This piece turns a pool cleaner's brush: it joins the track wheel to the pipe that carries the soft fins, and closes the brush's outer end. Measure along the axis from the pipe's end, positive toward the wheel.

- Pipe: 63 outside, 58 bore. Two opposite notches in its end are 8 wide and 9 deep.
- Wheel face at +35. The wheel has a 19 mm spigot, 3 long, and three 3.9 holes on a 20 mm radius for 3.5 mm thread-forming screws.
- A 10 mm axle runs through the middle.
- The robot's side covers keep wheel, disc and pipe together along the axle.
- Torque up to 5.1 N m either way, if one brush jams.
- The fins sweep 112 across; stay inside that.
- Works wet, with sand, in chlorinated water.
- 80,000 a year.

Torque must pass from three screws into two notches in a thin pipe. Ribs on the plug fill the width of each notch and reach 8 mm into it. At a radius of 30 mm, 5.1 N m is 170 N, or 85 N a notch; on about 19 mm² that is a pressure of 4.5 MPa, which PP carries. But only one rib drives in each notch, and it bends: 85 N at 1.6 mm from its root, on a section 8 mm long. A rib of 2 mm, 1.7 mm after draft, would see about 35 MPa, where PP yields, and have no margin when a brush jams. So each rib is 3 mm thick, 2.7 mm after draft, which brings the stress down to about 14 MPa and leaves over 2 mm between the two. The ribs are thicker than the plug's wall of about 2.2 mm, which may sink behind them; the sink lies inside the plug, where nothing fits against it.

The plug reaches 14 mm into the bore. Eight small crush ribs make a light push fit, 0.04 mm tight all round in a 58 mm bore; a bore over 58.1 mm leaves them loose. The side covers keep the disc home and the notches carry the torque, so the fit needs no glue. Eight larger ribs stop the pipe's end; all of them stand clear of the notches.

The disc is 108 mm across, 2 mm inside the fins' sweep all round, and flares into a hollow neck that reaches the wheel. A 19.2 mm hole centres the wheel's spigot, and three bosses take the screws.

It is injection moulded in a plain two-plate tool, parted at the rim. PP shrugs off chlorine. The neck's end has thirty small notches.

CAD program (CadQuery, mm):

```python
"""Brush disc."""

import math
import cadquery as cq

WALL = 2.6
DRAFT, RIB_DRAFT, PIN_DRAFT = 1.0, 0.6, 0.55
ST35 = (3.5, 2.8, 3.9, 7.4)
DISC_X = 143
WHEEL_X = 178
DISC_R = 54
NECK_NOTCHES = 30
WHEEL_SCREWS_R = 20
HUB_D = 19
CORE_D, CORE_WALL, KEY_W, KEY_H = 63, 2.5, 8, 9  # PVC pipe 63 x 2.5


def prism(length, width, at, start, end, draft):
    """A rectangle drawn out along Z; it narrows from start to end by the draft."""
    inset = 2 * abs(end - start) * slope(draft)
    return (
        cq.Workplane("XY", origin=(*at, start))
        .rect(length, width)
        .workplane(offset=end - start)
        .rect(length - inset, width - inset)
        .loft(ruled=True)
    )


def slope(degrees):
    return math.tan(math.radians(degrees))


def cone(at, start, end, d, draft):
    """A pin, boss or hole along Z, d across at its start; it narrows toward its end by the draft."""
    length = abs(end - start)
    way = cq.Vector(0, 0, math.copysign(1, end - start))
    return cq.Workplane(obj=cq.Solid.makeCone(d / 2, d / 2 - length * slope(draft), length, cq.Vector(*at, start), way))


def around(shape, count, start=0.0):
    return cq.Workplane("XY").polarArray(0, start, 360, count).eachpoint(lambda place: shape.val().moved(place))


def spokes(count, inner, outer, start, end, turn=0.0, thick=1.8):
    return around(prism(outer - inner, thick, ((inner + outer) / 2, 0), start, end, RIB_DRAFT), count, turn)


def crush_ribs(start, end, land):
    """The ribs by which a plug grips the brush core."""
    r, way = CORE_D / 2 - CORE_WALL + 0.04, math.copysign(1, end - start)
    ring = turned((r - 1.5, start), (r, start), (r, start + land * way), (r - 0.9, end), (r - 1.5, end))
    return ring.intersect(spokes(8, r - 3, r + 1, start - 8 * way, end + way, 22.5))


def turned(*profile):
    return cq.Workplane("XZ").polyline(profile).close().revolve(360, (0, 0, 0), (0, 1, 0))


neck, plug = WHEEL_X - DISC_X, CORE_D / 2 - CORE_WALL - 0.3

corners = [
    (plug - 2.2, -14),
    (plug - 0.3, -14),
    (plug, 9.5),
    (40, 0),
    (DISC_R, 0),
    (DISC_R, 3),
    (41, 3),
    (plug + 0.4, 13.5),
    (plug, neck),
    (HUB_D / 2 + 0.1, neck),
    (HUB_D / 2 + 0.1, neck - WALL),
    (plug - 2.8, neck - WALL),
]
profile = cq.Sketch().polygon(corners + corners[:1])
for x, z, radius in ((40, 0, 12), (DISC_R, 3, 1.2), (41, 3, 15), (plug + 0.4, 13.5, 8)):
    profile = profile.reset().vertices(cq.selectors.NearestToPointSelector((x, z, 0))).fillet(radius)
profile.reset()

disc = cq.Workplane("XZ").placeSketch(profile).revolve(360, (0, 0, 0), (0, 1, 0))
disc = disc.union(crush_ribs(1, -14, 13))

# Two keys in each notch, of which one drives either way; it bears the bending alone
for s in (-1, 1):
    disc = disc.union(around(prism(4, 3, (plug + 0.7, s * (KEY_W / 2 - 1.5)), 10, 1 - KEY_H, RIB_DRAFT), 2))

disc = disc.union(
    turned((0, -1), (39.5, -1), (39.5, 2), (plug - 1, 11.5), (0, 11.5))
    .intersect(spokes(8, plug - 1, 39, 11, 0, 22.5))
)
disc = disc.union(around(cone((WHEEL_SCREWS_R, 0), neck - 13, neck - 1, ST35[3], -RIB_DRAFT), 3))
disc = disc.cut(around(cone((WHEEL_SCREWS_R, 0), neck, neck - 14, ST35[1], PIN_DRAFT), 3))
disc = disc.cut(around(prism(2.4, 3, (plug, 0), neck - 2.8, neck + 1, -DRAFT), NECK_NOTCHES))

result = disc
```
